The forearm's side cover has one awkward seam: its front end, which meets a shoulder on the forearm. Every cover screw runs parallel to that seam, so none of them presses it shut. The fitter pushes the cover forward by hand, with 60 N at most, and then tightens the screws.

Seen along the arm, with the cover's long seam as the base line:
- The cover's end is an arch. Outside it is about 128 mm wide and 47 mm high; inside, 106 mm wide and 40 mm high.
- The gap to the shoulder is 1.4 mm, give or take a few tenths.
- At both feet the arch meets a flat gasket in the long seam, squeezed to 0.8 mm.

The seal must keep dust and coolant spray out, and stay in place while the cover is off. 1,500 a year.

The hand force decides the material. The arch has about 1,100 mm² of sealing face. Solid rubber squeezed by a fifth needs around 1 MPa, which is 1,100 N, and nobody can push that. Closed-cell foam squeezed by 30% needs about 0.05 MPa, or 55 N.

So the gasket is 2 mm foam in a 1.4 mm gap. The thick, soft sheet also takes up the few tenths by which the castings vary. Closed cells keep spray from soaking through.

It is one arch-shaped strip, so there is no joint at the corners, where water would find its way in. It is about 6 mm wide round the arch, narrows to 4 mm at the two upper corners and widens to 9 mm at the feet. These stop 0.8 mm from the forearm's seam face, where the flat gasket takes over.

A steel-rule die cuts it in one stroke. It is glued to the forearm's shoulder, so it neither shifts when the cover slides home nor gets lost in service.

CAD program (CadQuery, mm):

```python
"""Cover end gasket.

It lies flat, with its thickness along z. The forearm's seam face is at x = -76, and the arch rises from there toward -x; its middle is at y = 0.
"""

import cadquery as cq


def mirrored(half):
    """A symmetric outline from the corners on one side of its first axis."""
    return half + [(p[0], -p[1], *p[2:]) for p in half[::-1]]


GASKET_GAP = 0.8
SEAM_Y = -76
FOAM_T = 2

END_GASKET = mirrored([(-116, 28, 20), (-112, 40, 20), (-103, 54, 4), (SEAM_Y - GASKET_GAP, 54), (SEAM_Y - GASKET_GAP, 63), (-103, 60, 25), (-119, 42, 25), (-122.5, 14, 60)])

gasket = cq.Workplane("XY").polyline([p[:2] for p in END_GASKET]).close().extrude(FOAM_T)
for x, y, radius in (p for p in END_GASKET if len(p) == 3):
    gasket = gasket.edges(cq.selectors.NearestToPointSelector((x, y, FOAM_T / 2))).fillet(radius)

result = gasket
```
